Turned by a handwheel or by a power-feed gear, this shaft moves a drilling quill slowly through a 24-tooth, module 2 worm wheel, 14 mm wide, whose axis crosses 32 mm below. Measured from the quill's axis toward the operator, it has a 12 mm bearing hole at -93 to -79.1, the wheel's middle at -68, a keyed gear of 22 mm bore that slides between 25 and 47.5, a screwed bronze bush of 22 mm bore at 50 to 62 that can take thrust, a dial of 12 mm bore to 104 and the handwheel of 10 mm bore to 142 mm. The wheel pushes it lengthwise with up to 1.8 kN either way; it enters from the front through a 23 mm bore, the waiting gear and the bush's M30x1.5 thread, and 200 are needed a year.

The centres settle the worm. 32 mm less the wheel's 24 mm radius leaves a 16 mm pitch diameter, so its outside is just under 20 mm. That passes through the sliding gear's 22 mm bore, and worm and shaft can be one piece of C45, turned on the tailstock with the worm chased on the lathe. The worm is 22 mm long for a 14 mm wheel.

Thrust has two faces. Rearward, the worm's end meets the step round the 12 mm hole. Forward, a 28 mm collar bears on the bronze bush: 1.8 kN on 235 mm² is 7.7 MPa. The collar still passes the M30 thread. Each side has 0.1 mm of play.

Between worm and gear seat the shaft drops to 14 mm. The seat is 21.95 mm with a 6 mm keyseat, so the gear slides on its key. In front it steps to 12 and 10 mm for dial and handwheel, and an M6 thread in the end holds the wheel.

The model, in build123d:

```python
"""Fine feed shaft."""

import collections
import math
from build123d import *

UP = (0, 0, 1)
FRONT = (0, -1, 0)
BACK = (0, 1, 0)
RIGHT = (1, 0, 0)
LEFT = (-1, 0, 0)
CUT = Mode.SUBTRACT
HERE = Location()


def on(x, y, z, way=UP, spin=0):
    """A seat: its z points along way, and on upright faces its y points up."""
    across = {RIGHT: BACK, LEFT: FRONT, BACK: LEFT}.get(way, RIGHT)
    return Plane((x, y, z), across, way).location * Rot(0, 0, spin)


def up(z, flip=False):
    """A step along a seat's axis; flip turns the piece over."""
    return Pos(0, 0, z) * Rot(180 * flip, 0, 0)


def meshed(spin, teeth, toward, mate, back=None, near=0):
    """The angle, close to near, at which a gear meshes with one that stands at spin. toward, back: where each sees the other."""
    angle = (toward + 180 if back is None else back) + 180 / mate - (spin - toward) * teeth / mate
    return angle + round((near - angle) * mate / 360) * 360 / mate


PITCH = {3: 0.5, 4: 0.7, 5: 0.8, 6: 1, 8: 1.25, 10: 1.5, 12: 1.75, 16: 2, 20: 2.5, 24: 3}
KEYS = {6: (6, 3.5, 2.8), 8: (7, 4, 3.3), 20: (12, 7.5, 4.9)}  # DIN 6885 by width: height, depth in the shaft, in the hub
KEY_LENGTH = 20
RUN = 0.05
QUILL_Y = -432
WormGear = collections.namedtuple("WormGear", "module d starts teeth")
FINE_GEARING = WormGear(2, 16, 1, 24)
QUILL_PINION_Z = 1780
QUILL_PINION_TEETH = 18
QUILL_PITCH_LINE = 50
QUILL_PINION = on(0, QUILL_Y + QUILL_PITCH_LINE + QUILL_PINION_TEETH, QUILL_PINION_Z, RIGHT, 180)
LAY_TEETH = (33, 23, 43)
FINE_TEETH = 45
LAY_ANGLE = 122
RATE_ANGLE = 82.5
FINE_KEY_ANGLE = meshed(RATE_ANGLE, LAY_TEETH[2], LAY_ANGLE + 180, FINE_TEETH, near=-90) + 90
FINE_WORM_AT = QUILL_Y - QUILL_PINION.position.Y
FINE_KEY_AT = 36


def outline(points):
    """A sketch through the corners (u, v) or (u, v, radius)."""
    corners, path = [Vector(p[0], p[1]) for p in points], []
    for k, (point, here) in enumerate(zip(points, corners)):
        if len(point) < 3:
            path.append((here,))
            continue
        before, after = (corners[k - 1] - here).normalized(), (corners[(k + 1) % len(corners)] - here).normalized()
        half = math.acos(before.dot(after)) / 2
        leg = point[2] / math.tan(half)
        path.append((here + before * leg, here + (before + after).normalized() * (point[2] / math.sin(half) - point[2]), here + after * leg))
    return joined(path)


def joined(path):
    """A face bounded by corners and three-point arcs, with straight lines between them."""
    edges = []
    for this, following in zip(path, path[1:] + path[:1]):
        if len(this) == 3:
            edges.append(Edge.make_three_point_arc(*this))
        if (Vector(this[-1]) - Vector(following[0])).length > 1e-5:
            edges.append(Edge.make_line(this[-1], following[0]))
    return Face(Wire(edges))


def span(size):
    return size if isinstance(size, tuple) else (-size, size)


def across(axis, at):
    return {"X": Plane.YZ.offset(at), "Y": Plane.XZ.offset(-at), "Z": Plane.XY.offset(at)}[axis].location


def prism(axis, points, length, mode=Mode.ADD, seat=HERE):
    """An outline extruded along X (y, z), Y (x, z) or Z (x, y). length: (from, to), or a half length."""
    start, end = sorted(span(length))
    place = seat * across(axis, end if axis == "Y" else start)
    extrude(outline(points).moved(place), end - start, dir=Plane(place).z_dir, mode=mode)


def oblong(u, v, r=0):
    (u0, u1), (v0, v1) = span(u), span(v)
    return [(a, b, r) if r else (a, b) for a, b in ((u0, v0), (u1, v0), (u1, v1), (u0, v1))]


def block(x, y, z, r=0, axis="Z", mode=Mode.ADD, seat=HERE):
    """A box between limits, its edges along the axis rounded by r."""
    u, v, length = {"X": (y, z, x), "Y": (x, z, y), "Z": (x, y, z)}[axis]
    prism(axis, oblong(u, v, r), length, mode, seat)


def pattern(solid, seats, mode):
    add([solid.moved(seat) for seat in (seats if isinstance(seats, list) else [seats])], mode=mode)


def turned(points, seats=HERE, mode=Mode.ADD):
    """A profile (radius, z) revolved about each seat's axis."""
    pattern(Solid.revolve(outline(points).moved(Plane.XZ.location), 360, Axis.Z), seats, mode)


def stepped(start, *steps, hole=0, edge=0.5, seats=HERE, mode=Mode.ADD):
    """A shaft or bore from start, in steps of (diameter, up to z); a shaft is chamfered at both ends."""
    edge, points, z = edge * (mode != CUT), [], start
    for d, end in steps:
        points, z = points + [(d / 2, z), (d / 2, end)], end
    if edge:
        points = [(points[0][0] - edge, start), (points[0][0], start + edge), *points[1:-1], (points[-1][0], z - edge), (points[-1][0] - edge, z)]
    r, lead_in = hole / 2, edge * (hole > 0)
    turned([(r + lead_in, start), *points, (r + lead_in, z), *([(r, z - lead_in), (r, start + lead_in)] if lead_in else [])], seats, mode)


def tapped(seats, d, depth, pitch=None):
    """Blind threads, with the core drill's run-out and point."""
    pitch = pitch or PITCH[d]
    core, drilled_to = (d - pitch) / 2, depth + 2 * pitch
    turned([(0, 0), (d / 2, 0), (d / 2, -depth), (core, -depth), (core, -drilled_to), (0, -drilled_to - 0.6 * core)], seats, CUT)


def key_at(d, z, wide=8):
    """Where a parallel key lies in a shaft."""
    return Pos(d / 2 - KEYS[wide][1], 0, z) * Rot(0, 90, 0)


def keyseat(d, z, wide=8, length=KEY_LENGTH, angle=0):
    block(length / 2, wide / 2, (0, KEYS[wide][0]), wide / 2, mode=CUT, seat=Rot(0, 0, angle) * key_at(d, z, wide))


def worm_lead(gearing):
    return math.pi * gearing.module * gearing.starts


def worm_thread(gearing, middle, half):
    """Right-handed, with a gap on +x at the middle."""
    pitch, r = math.pi * gearing.module, gearing.d / 2
    side = [(r + h, pitch / 4 + 0.03 + h * math.tan(math.radians(20))) for h in (1.1 * gearing.module, -1.25 * gearing.module)]
    section = outline(side + [(radius, -z) for radius, z in reversed(side)]).moved(Plane.XZ.location)
    groove = Solid.sweep(section, Wire([Edge.make_helix(worm_lead(gearing), worm_lead(gearing), r)]), is_frenet=True)
    turns = math.ceil(half / pitch + 0.4)
    for k in range(1 - turns - gearing.starts, turns):
        pattern(groove, up(middle + k * pitch), CUT)


with BuildPart() as shaft:
    stepped(-92, (12 - RUN, FINE_WORM_AT - 11), (FINE_GEARING.d + 2 * FINE_GEARING.module - RUN, FINE_WORM_AT + 11), (14, 22),
            (22 - RUN, 48), (28, 49.9), (22 - RUN, 62.1), (12, 104), (10, 142))
    worm_thread(FINE_GEARING, FINE_WORM_AT, 11)
    keyseat(22, FINE_KEY_AT, 6, angle=FINE_KEY_ANGLE)
    tapped(up(142), 6, 12)

result = shaft.part
```
